Across the middle of a server case goes a removable bar that steadies the cards and carries up to four 2.5-inch drives (0.1 kg each, bottom holes 61.72 x 76.6 mm) on top. 3,000 a year.

Datum: centre of the bar, z 0 at the seats it rests on, y forward, mm. The seats reach inward to x ±200 and run from y −40 to 40. Each has an M3 thread at x ±203.5, y 0, and 6 mm posts at y ±33 on the same line. The walls are at x ±217. Their top flanges, just under the lid, reach in to x ±209.5, and the bar lifts out between them.

A power supply passes beneath from x −209.5 to −123.5, its top at z −6. The lid is at z 15.5. Card brackets stand at x 55 and every 20.32 up to 197.24. Optional card holders, 14 mm wide, slide down the bar's rear face, centred 10.16 left of each bracket, and are clamped by an M3 screw at z −20.

The bar must lift out without tools beyond one screwdriver, so the posts locate it and one screw per end clamps it. Open-ended notches 6.5 mm wide drop over the 6 mm posts.

It is 1.0 mm galvanised DX51D, turret-punched, with two brake bends: 415 mm long and 87 mm wide. The edges turn down to z −4.5, which clears the supply by 1.5 mm. From x −107 to the right, past the supply, the rear edge deepens to z −27 and becomes the card rail.

Raised bridges 6 mm wide at 20.32 mm pitch leave 14.3 mm channels for the holders, each with a tapped collar at z −20. The row runs the rail's full length.

The drives are screwed from beneath through short slots. Their 4 N is a light load. The bar should not be leaned on, because the section is shallow left of the rail. Six 31 mm holes run along the middle.

CAD program (CadQuery, mm):

```python
"""Card bar."""

import cadquery as cq

T = 1.0                     # sheet; every bend has an inside radius of one thickness
COLLAR = 1.0                # height of a tapped collar: four M3 threads, as many as the hole's metal gives
M3_CLEAR = 3.4
SIDES = (-1, 1)
FIRST_SLOT = 55             # middle of the leftmost card bracket
SLOT_PITCH = 20.32
SLOTS = [FIRST_SLOT + k * SLOT_PITCH for k in range(8)]
SEAT_HOLE_X, SEAT_HOLE_Y = 203.5, 33
BAR_HALF = 207.5
PEG_NOTCH = 6.5
SMALL_DRIVE = (61.72, 76.6)                     # bottom holes of a 2.5-inch drive
CARD_BAR_W, CARD_LIP = 87, 5.5
BIG_HOLE, BIG_PITCH = 31, 62.5
BAR_SLOT = (6.5, 4)
BAR_DRIVES = [-180 + k * 85.5 for k in range(4)]
BAR_SLOTS = [(x + dx, s * (SMALL_DRIVE[1] - BAR_SLOT[0] + BAR_SLOT[1]) / 2) for x in BAR_DRIVES for dx in (0, SMALL_DRIVE[0]) for s in SIDES]
BAR_SLOTS += [(x, s * 25.5) for x in (-109, 6, 38, 153) for s in SIDES]
RAIL_LEFT, RAIL_H = -107, 28
BRIDGE = (15, 6, 2.5)                           # guides for card holders: length, width, height
BRIDGES = [(SLOTS[-1] - k * SLOT_PITCH, -16.5) for k in range(15)]
RAIL_HOLES = [(x - SLOT_PITCH / 2, -20) for x, _ in BRIDGES[:-1]]


def rounded_bar(width, height, radius):
    """A bar along x that stands on the lips' lower edge, with its upper long edges rounded."""
    return (
        cq.Workplane("XY", origin=(0, 0, T - CARD_LIP))
        .box(2 * BAR_HALF, width, height, centered=(True, True, False))
        .edges("|X and >Z")
        .fillet(radius)
    )


def on_rail(points):
    """A workplane on the rail's outer face, with the points on its stack."""
    return cq.Workplane("XZ", origin=(0, -CARD_BAR_W / 2, 0)).pushPoints(points)


bar = rounded_bar(CARD_BAR_W, CARD_LIP, 2 * T).cut(
    rounded_bar(CARD_BAR_W - 2 * T, CARD_LIP - T, T)
)
rail = cq.Workplane("XY", origin=(RAIL_LEFT, -CARD_BAR_W / 2, T - RAIL_H)).box(
    BAR_HALF - RAIL_LEFT, T, RAIL_H - CARD_LIP, centered=False
)
bar = bar.union(rail)

openings = (
    cq.Workplane("XY")
    .rarray(BIG_PITCH, 1, 6, 1)
    .circle(BIG_HOLE / 2)
    .pushPoints(BAR_SLOTS)
    .slot2D(*BAR_SLOT, 90)
    .rarray(2 * SEAT_HOLE_X, 1, 2, 1)
    .circle(M3_CLEAR / 2)
    .rarray(2 * BAR_HALF, 2 * SEAT_HOLE_Y, 2, 2)    # notches for the pegs
    .slot2D(2 * (BAR_HALF - SEAT_HOLE_X) + PEG_NOTCH, PEG_NOTCH)
    .extrude(T)
)
bar = bar.cut(openings)

# Strips that are cut along both sides and raised
length, width, height = BRIDGE
ridge = [(-length / 2, 0), (height - length / 2, height), (length / 2 - height, height), (length / 2, 0)]
profile = ridge + [(x, z - T) for x, z in reversed(ridge)]
bridge = (
    cq.Workplane("YZ", origin=(0, -CARD_BAR_W / 2, 0))
    .polyline([(-z, x) for x, z in profile])
    .close()
    .extrude(width / 2, both=True)
)
bar = bar.cut(on_rail(BRIDGES).rect(width, length).extrude(-T))
for x, z in BRIDGES:
    bar = bar.union(bridge.translate((x, 0, z)))

# Extruded and tapped holes; the collar stands away from the screw's head.
bar = bar.union(on_rail(RAIL_HOLES).circle((3 + T) / 2).extrude(-(T + COLLAR)))
bar = bar.cut(on_rail(RAIL_HOLES).circle(3 / 2).extrude(-(T + COLLAR)))

result = bar
```
